This half of a sealed disc filter's housing carries the filter disc and the outlet. Datum: the axis, z = 0 under the disc, +z toward the inlet.

- Disc: 25 mm across, 0.16 mm thick, pinched between diameters 22.6 and 23.6 mm by a land at z = 0.12.
- Inlet half: round rim, 27.6 mm across, stops at z = 0.7. It must find its place from 0.4 mm off centre.
- A polypropylene ring is injected round both rims from z = −2.5 to 3.8. Its lower lip is 1 mm thick and reaches in to 26.6 mm. Melt must bury both faces of the disc's edge. The ring's mould centres this half from below.
- Outlet: male Luer slip, tip 3.925 to 3.99 mm, 6% taper, 7.5 mm or longer.
- 5.2 bar, proof 15.6 bar.
- At most 0.1 mL held under the disc.
- Alcohols, 121 °C autoclave.
- 2,000,000 a year.

The ring must fuse to this half, so it is polypropylene, injection moulded.

A land at z = 0 and a shelf at z = 0.7 set the pinch at 0.12 mm. The wall round the shelf flares by 20° and catches the inlet half from 0.5 mm off centre. Outside the land a gallery 0.5 mm deep leaves the disc's edge free, and twelve 1.6 mm windows feed it with melt.

Seven rings of ribs at 1.5 mm pitch carry the disc over spans of about 1 mm. Channels 0.2 mm deep, four drains and a 1.5 mm bore hold about 0.09 mL.

The floor is thinnest, 2 mm, under the gallery, where a clamped disc's stress peaks, and the melt's weld there can't be counted on in tension. Clamped at the gallery's outer wall, the floor would see 0.75 × 1.56 × (12.6/2)² = 46 MPa at proof, over a yield of 30: as drawn, this half misses proof. The pilot must grow to 25 mm across and reach down to z = −3.5. That puts 3 mm under the gallery: 0.75 × 1.56 × (12.6/3)² = 21 MPa. A 16 mm pilot centres it in the ring's mould. The rim is widest where the mould parts, so no parting line crosses the 8 mm cone.

The part in CadQuery (millimetres):

```python
"""Outlet half."""

from math import asin, cos, degrees, radians, sin, tan
import cadquery as cq

DRAFT, STEP_DRAFT = 1.5, 10  # degrees, on walls and on low steps
ROOT_FILLET = 0.2  # inside corners
OPEN_D = 22.6  # 4.0 cm2 of working face
PINCH_D = 23.6
SOFT_EDGE = 0.1  # on all that the membrane bears on
GALLERY_Z = -0.5
SEAT_D = 25.2  # the gallery's outer wall, 0.2 over the 25 mm filter disc
STOP_Z = 0.7  # the inlet half's rim closes on a shelf of the outlet half, the stop for the pinch
INLET_RIM_D, RIM_PLAY = 27.6, 0.1
RIM_D, RIM_TOP, LEAD_IN = 29.4, 2, 20  # a wall round the shelf, flared by this angle, centres the inlet half however it is turned
WINDOWS, WINDOW_W = 12, 1.6  # through wall and shelf: they feed the gallery and key the ring
LUER_TAPER = 0.06
OUTLET_FACE = -2.5
REBATE_D, REBATE_Z = 26.6, -1.5  # takes the ring's lower lip
PILOT_D, PILOT_Z = 16, -3  # thickens the floor's middle, and centres the stack in the ring's mould
CHANNEL_DEPTH, LAND_SLOPE = 0.2, 45  # channels, drains and bore hold 0.09 mL
SUPPORTS, SUPPORT_R, SUPPORT_PITCH, SUPPORT_W = 7, 1.3, 1.5, 0.6  # rings of ribs under the membrane
DRAINS, DRAIN_W, DRAIN_GAP = 4, 1, 1.1  # each runs in a gap of the rings
DRAIN_Z, DRAIN_FALL = -0.7, 2.5  # they fall by this angle toward the bore
BOSS_D, BOSS_FOOT_D, BOSS_Z, BOSS_FILLET = 5.4, 8, -4.3, 3
TIP_D, CONE_L, TIP_EDGE = 3.96, 8, 0.2
BORE_D, BORE_TIP_D = 1.5, 1.75
TIP_Z = BOSS_Z - CONE_L


def fillet_corners(section, radius, *points):
    """Fillet the corners of a section at these (radius, z) points."""
    for point in points:
        section.reset().vertices(cq.selectors.NearestToPointSelector((*point, 0))).fillet(radius)
    section.reset()


def flank(point, z, angle):
    """Where a wall from this (radius, z) point reaches z, if it leans outward by this angle."""
    return point[0] + abs(z - point[1]) * tan(radians(angle)), z


def polar(radius, angle, ahead=0):
    """The point at this radius and angle, moved ahead along the tangent."""
    a = radians(angle)
    return radius * cos(a) - ahead * sin(a), radius * sin(a) + ahead * cos(a)


def turned(body, count, start=0):
    """Copies of a body, evenly spaced round the Z axis."""
    copies = cq.Workplane()
    for i in range(count):
        copies.add(body.rotate((0, 0, 0), (0, 0, 1), start + i * 360 / count))
    return copies


tip, cone_root = (TIP_D / 2, TIP_Z), ((TIP_D + LUER_TAPER * CONE_L) / 2, BOSS_Z)
boss_foot, pilot, rebate = (BOSS_FOOT_D / 2, PILOT_Z), (PILOT_D / 2, PILOT_Z), (REBATE_D / 2, OUTLET_FACE)
pilot_root, rebate_root = flank(pilot, OUTLET_FACE, STEP_DRAFT), flank(rebate, REBATE_Z, DRAFT)
rim = (RIM_D / 2, DRAIN_Z)  # widest where its mould parts
shelf = ((INLET_RIM_D + RIM_PLAY) / 2, STOP_Z)
seat, land = (SEAT_D / 2, 0), ((PINCH_D / 2, 0), (OPEN_D / 2, 0))
gallery = flank(seat, GALLERY_Z, -STEP_DRAFT), flank(land[0], GALLERY_Z, STEP_DRAFT)
floor_edge = flank(land[1], -CHANNEL_DEPTH, -LAND_SLOPE)

# Rings of round-ended ribs, broken at the drains
supports = cq.Workplane()
for i in range(SUPPORTS):
    radius = SUPPORT_R + i * SUPPORT_PITCH
    start = degrees(asin((DRAIN_GAP + SUPPORT_W) / 2 / radius))
    middle, end = 180 / DRAINS, 360 / DRAINS - start
    inner, outer = radius - SUPPORT_W / 2, radius + SUPPORT_W / 2
    rib = (
        cq.Workplane("XY", origin=(0, 0, -CHANNEL_DEPTH))
        .moveTo(*polar(outer, start))
        .threePointArc(polar(outer, middle), polar(outer, end))
        .threePointArc(polar(radius, end, SUPPORT_W / 2), polar(inner, end))
        .threePointArc(polar(inner, middle), polar(inner, start))
        .threePointArc(polar(radius, start, -SUPPORT_W / 2), polar(outer, start))
        .close()
        .extrude(CHANNEL_DEPTH, taper=STEP_DRAFT)
        .faces(">Z").edges().fillet(SOFT_EDGE)
    )
    supports.add(turned(rib, DRAINS))

# Cone, boss, pilot, rebate, centring wall, shelf, gallery, pinch land and floor
bore_top = (BORE_D / 2, -CHANNEL_DEPTH)
section = cq.Sketch().polygon([
    bore_top, (BORE_TIP_D / 2, TIP_Z), tip, cone_root, (BOSS_D / 2, BOSS_Z), boss_foot,
    pilot, pilot_root, rebate, rebate_root,
    flank(rim, REBATE_Z, -DRAFT), rim, flank(rim, RIM_TOP, -DRAFT), flank(shelf, RIM_TOP, LEAD_IN), shelf,
    flank(seat, STOP_Z, STEP_DRAFT), *gallery, *land, floor_edge, bore_top,
])
fillet_corners(section, BOSS_FILLET, boss_foot)
fillet_corners(section, TIP_EDGE, tip)
fillet_corners(section, ROOT_FILLET, cone_root, pilot_root, rebate_root, floor_edge, gallery[1])
fillet_corners(section, SOFT_EDGE, land[1])
half = cq.Workplane("XZ").placeSketch(section).revolve(360, (0, 0, 0), (0, 1, 0))
half = half.union(supports)

# Round drains to the bore
drain = (
    cq.Workplane("XY")
    .circle(DRAIN_W / 2)
    .extrude((OPEN_D - DRAIN_W) / 2)
    .rotate((0, 0, 0), (0, 1, 0), 90 - DRAIN_FALL)
    .translate((0, 0, DRAIN_Z + DRAIN_W / 2))
)
for cutter in turned(drain, DRAINS).solids().vals():
    half = half.cut(cq.Workplane(obj=cutter))

# Windows into the gallery
window = (
    cq.Workplane("XY", origin=(0, 0, GALLERY_Z))
    .moveTo(SEAT_D / 2 - ROOT_FILLET + (RIM_D - SEAT_D) / 2, 0)
    .rect(RIM_D - SEAT_D, WINDOW_W)
    .extrude(RIM_TOP - GALLERY_Z, taper=-DRAFT)
)
for cutter in turned(window, WINDOWS, 180 / WINDOWS).solids().vals():
    half = half.cut(cq.Workplane(obj=cutter))

result = half
```
